- Closes the open ends of the levers on a training frame, so that nobody touches a sawn edge.
- Four per frame, 4,000 a year.
- The tube is flat-oval, 70 x 30 mm outside with a 3 mm wall, cut square.
- A welded boss crosses the tube 20 mm in from one of the ends.
- It carries no load, but must stay in through knocks and swinging, and go in by hand or with a mallet.
- Sweat and dust, indoors.

The cap has to hold itself in a sawn tube whose bore varies a little, so it is moulded in soft TPE and grips by squeeze.

The head matches the tube's 70 x 30 mm outline and is 3 mm thick with a rounded edge, so it covers the cut without overhanging.

The plug is 12 mm long, 8 mm short of the boss. It has three barbs, each 4 mm long and tapered toward the tip. They slide in easily and resist coming out. At their widest they are 0.6 mm per side larger than the 64 x 24 mm bore. The plug is hollow, with a wall of about 2.5 mm, so it can give as it enters.

The mould parts under the head, and the barbs are soft enough to strip out without slides.

The model, in CadQuery:

```python
"""Lever cap."""

import cadquery as cq

BEAM_TUBE = (30, 70, 3)  # w, h, wall of the flat oval
DRAFT = 0.6
CAP_T, CAP_PLUG, CAP_WALL, BARB, BARBS = 3, 12, 2.5, 0.6, 3

w, h, wall = BEAM_TUBE

over, less, pitch = 2 * (BARB - wall), 2 * (wall + CAP_WALL), CAP_PLUG / BARBS

part = (
    cq.Workplane("XY")
    .slot2D(h, w, 90)
    .extrude(CAP_T)
    .faces(">Z")
    .edges()
    .fillet(1.5)
)

for k in range(BARBS):
    barb = (
        cq.Workplane("YX", origin=(0, 0, -k * pitch))
        .slot2D(h + over, w + over)
        .extrude(pitch, taper=10)
    )
    part = part.union(barb)

pocket = (
    cq.Workplane("XY", origin=(0, 0, -CAP_PLUG))
    .slot2D(h - less, w - less, 90)
    .extrude(CAP_PLUG, taper=DRAFT)
)

result = part.cut(pocket)
```
